Design the side wall of a busbar joint. It stands out from the housing's end, closes one side of the joint and is earthed. Datum: the wall's outer face, the housing's end face and mid-height.
- Joint: the wall is 116 mm high and reaches 106 mm from the housing.
- Bare neutral bar: its near face lies 11.5 mm inside the datum face. At least 8 mm of air must remain.
- Housing: M6 threads in its end face, 17.5 mm inside the datum face, 50 mm above and below mid-height.
- Side channel: its end, from 28.5 to 34.5 mm inside, is bedded in sealant against this part and needs at least 3 mm of overlap.
- Before the joint is made, a hand may push the free end sideways with 150 N. It must not stay bent.
- Left and right, both ends of the housing: 8,000 a year in all.

Air and the hand's push pull the thickness in opposite directions. At 3.5 mm the wall would leave just 8 mm to the neutral, with nothing for play. At 1.5 mm a 150 N push would give 412 MPa at the screw holes. Sheet of 2.5 mm leaves 9 mm and sees 150 × 105 / 106 = 148 MPa. Aluminium 5083 in temper H32 yields near 215, but in this thickness it needs an inside bend radius of about twice the sheet, 5 mm.

The part is an angle, blanked and pierced in one die and bent once, with a 5 mm inside radius. A radius of 3 mm would be 2 mm too tight, and the bend might crack. The bend ends 7.5 mm inside the datum face, still clear of the 14.2 mm screw flanges, which begin at 17.5 − 7.1 − 0.5 = 9.9 mm at worst. Its flange is 32 mm wide and laps the channel's end by 3.5 mm.

The 7 mm holes allow 0.5 mm of shift, so 8.5 mm of air remains at worst from that cause. A bend 0.3° too tight would use up the rest, so the angle is gauged.

Everything is symmetrical about mid-height, and one shape serves left and right. The free corners are rounded to 6 mm for the hands.

The part in build123d (millimetres):

```python
"""Joint plate. The heel lies on the z axis; the blade points to -x and the flange to -y."""

from build123d import *

BAR_H = 60
FILM = 0.5  # polyester round each busbar, up to its bare ends
EDGE_LINER_T = 0.25
STACK_H = BAR_H + 2 * FILM
ROOM_H = STACK_H + 2 * EDGE_LINER_T + 0.5  # the height inside the housing, between its two covers
COVER_T = 4  # the thickness of each cover's floor
LUG_Y = 31
LUG_Z = 15
PLATE_L, PLATE_H, PLATE_T = 106, 116, 2.5
PLATE_SPAN, PLATE_FLANGE, PLATE_CORNER, PLATE_BEND_R = 97, 32, 6, 5  # the blade stands clear of the bare neutral; the flange laps the end of the channel's web; a tighter bend may crack
PLATE_HOLE_Y, PLATE_HOLE_Z = PLATE_SPAN / 2 - LUG_Y, ROOM_H / 2 + COVER_T + LUG_Z
BOLT_HOLE = 7  # ISO 273, coarse

with BuildPart() as part:
    with BuildSketch() as section:
        Rectangle(PLATE_L, PLATE_T, align=Align.MAX)
        Rectangle(PLATE_T, PLATE_FLANGE, align=Align.MAX)
        heel, root = section.vertices().sort_by_distance((0, 0))[:2]
        fillet(root, PLATE_BEND_R)
        fillet(section.vertices().sort_by_distance(heel)[0], PLATE_BEND_R + PLATE_T)
    extrude(amount=PLATE_H / 2, both=True)
    fillet(part.edges().filter_by(Axis.Y).group_by(Axis.X)[0], PLATE_CORNER)
    fillet(part.edges().filter_by(Axis.X).group_by(Axis.Y)[0], PLATE_T / 2)
    with Locations(Plane.YZ), Locations((-PLATE_HOLE_Y, 0)), GridLocations(0, 2 * PLATE_HOLE_Z, 1, 2):
        Hole(BOLT_HOLE / 2)

result = part.part
```
